- In a robot's spring balancer, this rod links the piston that squeezes the springs to an ear on the swinging arm.
- Datum: the piston's front face. The piston is 40 mm thick with a 25 mm bore, and an M24 locking nut 29 mm high sits behind it.
- The ear's end face lies 553 mm in front of the datum. It has an M24 thread, 34.5 mm deep.
- Between them the rod slides in two greased bronze bushes, bore 50 mm, 220 mm apart over their ends, and through a wiper.
- Pull: 17 kN with the arm upright, 43 kN at the end of its travel. Stroke 229 mm, several times a minute.
- The sliding length comes out into air full of fibre dust.
- Needed: 200 a year.

The pull passes through the smallest section at each end, so I size those first. Both M24 threads end in a 19.6 mm relief before the shoulder. There 43,000 / 302 mm² = 143 MPa, before tightening, and the load changes with each stroke. That calls for a tough steel, 42CrMo4. It also calls for rounded corners: if a relief met its shoulder at a sharp corner, the changing load would start cracks there. Both corners have a radius of 1.6 mm, as is usual for a relief at this pitch. At the shoulder the radius spreads to 22.8 mm across. That clears the piston's 25 mm bore, but not the crests of the ear's thread, which stand at 20.8 mm. So I ask the ear's designer to countersink the mouth of that thread to 25 mm.

The body is 49.8 mm, which leaves 0.2 mm for grease in the bushes. Its shoulders stand exactly 553 mm apart: one seats on the piston and the other on the ear, so the length between them doesn't depend on how far a thread is screwed in.

The rear thread passes through piston and nut and ends about 2 mm beyond. The front tail is 30 mm long, of which 23 mm is thread, and stays clear of the hole's bottom.

The rod is turned on a centre, threaded, and hard chromed on its sliding length, so that dust and the wiper don't score it.

CAD program (build123d, mm):

```python
"""Piston rod. z runs along it toward the ear; the datum, the piston's front face, is at z = 24."""

import math
from collections import namedtuple
from build123d import *

XY = Plane.XY
CUT = Mode.SUBTRACT
PITCH = {3: 0.5, 4: 0.7, 5: 0.8, 6: 1, 8: 1.25, 10: 1.5, 12: 1.75, 16: 2, 20: 2.5, 24: 3}
EASY = 0.2
PORT_THREAD = 14
ROD_D = 50
ROD_LEN = 577
SPRING_STEP = 8
ROD_TAIL = -47
ROD_SCREW = 24


def rounded(corners):
    """Each corner as one point, or as start, middle and end of its fillet; a fillet takes less than half of each side."""
    points, bends = [Vector(*c[:2]) for c in corners], []
    for k, (point, corner) in enumerate(zip(points, corners)):
        back, on = points[k - 1] - point, points[(k + 1) % len(points)] - point
        if len(corner) < 3 or not corner[2]:
            bends.append([point])
            continue
        half = math.radians(back.get_angle(on)) / 2
        reach = min(corner[2] / math.tan(half), 0.49 * back.length, 0.49 * on.length)
        back, on = back.normalized(), on.normalized()
        bends.append([point + back * reach, point + (back + on).normalized() * reach * (1 - math.sin(half)) / math.cos(half), point + on * reach])
    return bends


def outline(corners, plane=XY):
    """A closed sketch through corners (x, y) or (x, y, fillet radius)."""
    with BuildSketch(plane) as sketch:
        with BuildLine():
            bends = rounded(corners)
            for bend, following in zip(bends, bends[1:] + bends[:1]):
                if len(bend) == 3:
                    ThreePointArc(*bend)
                if (following[0] - bend[-1]).length > 1e-6:
                    Line(bend[-1], following[0])
        make_face()
    return sketch.sketch


def turned(plane, profile, mode=Mode.ADD):
    """A profile of (radius, z) or (radius, z, fillet) revolved about the plane's normal."""
    return revolve(outline(profile, Plane(plane.origin, x_dir=plane.x_dir, z_dir=-plane.y_dir)), Axis(plane.origin, plane.z_dir), mode=mode)


def stepped(*steps, chamfer=0.5, bore=False, reliefs=()):
    """The flank of a shaft or bore from z0, d, z1, d, z2 ...; each outer corner is chamfered, but not where a thread meets its relief."""
    zs, radii, side, points = steps[::2], [d / 2 for d in steps[1::2]], -1 if bore else 1, []
    for k, r in enumerate(radii):
        for z, other, way in ((zs[k], radii[k - 1] if k else None, 1), (zs[k + 1], radii[k + 1] if k + 1 < len(radii) else None, -1)):
            size = chamfer if other is None else min(chamfer, side * (r - other) / 2) * ((2 * r, 2 * other) not in reliefs)
            points += [(r - side * size, z), (r, z + way * size)][::way] if size > 0 else [(r, z)]
    return points


def lathe_section(outer, inner=None):
    return outer + (inner[::-1] if inner else [(0, outer[-1][1]), (0, outer[0][1])])


def drilled_depth(holes):
    """How deep the drill's full diameter goes."""
    return holes.depth + {"tapped": 2 * PITCH.get(holes.d, 0), "reamed": 0.5}.get(holes.kind, 0)


def drill(*sets):
    tools = []
    for holes in sets:
        r, deep, full = holes.d / 2, drilled_depth(holes), PORT_THREAD if holes.kind == "port" else holes.depth
        core = {"tapped": round(holes.d - PITCH.get(holes.d, 0), 1) / 2, "reamed": r - 0.1, "port": r - 0.75}.get(holes.kind)
        floor = [(core, -full), (core, -deep), (0, -deep - 0.6 * core)] if core else [(0, -deep)]
        tool = turned(XY, [(0, 0.5), (r, 0.5), (r, -full), *floor], Mode.PRIVATE)
        tools += [holes.plane.location * Pos(*spot) * tool for spot in holes.spots]
    if tools:
        add(tools, mode=CUT)


Round = namedtuple("Round", "outer inner holes", defaults=[None, ()])
PISTON_TOP, ROD_RELIEF, RELIEF_LEN = 3 * SPRING_STEP, 19.6, 7
RELIEF_R = 1.6  # rounds the corner where each relief meets its shoulder
ROD_THREADS = [(ROD_TAIL, PISTON_TOP - RELIEF_LEN), (ROD_LEN + RELIEF_LEN, ROD_LEN + 30)]
ROD_FLANK = stepped(ROD_TAIL, ROD_SCREW, ROD_THREADS[0][1], ROD_RELIEF, PISTON_TOP, ROD_D - EASY, ROD_LEN, ROD_RELIEF, ROD_THREADS[1][0], ROD_SCREW, ROD_THREADS[1][1], chamfer=1.5, reliefs=[(ROD_SCREW, ROD_RELIEF)])
PISTON_ROD = Round([(r, z, RELIEF_R) if (2 * r, z) in ((ROD_RELIEF, PISTON_TOP), (ROD_RELIEF, ROD_LEN)) else (r, z) for r, z in ROD_FLANK])
shape = PISTON_ROD

with BuildPart() as piece:
    turned(XY, lathe_section(shape.outer, shape.inner) + [(0, shape.outer[0][1])] * bool(shape.inner and shape.inner[0][0] == 0))
    drill(*shape.holes)

result = piece.part
```
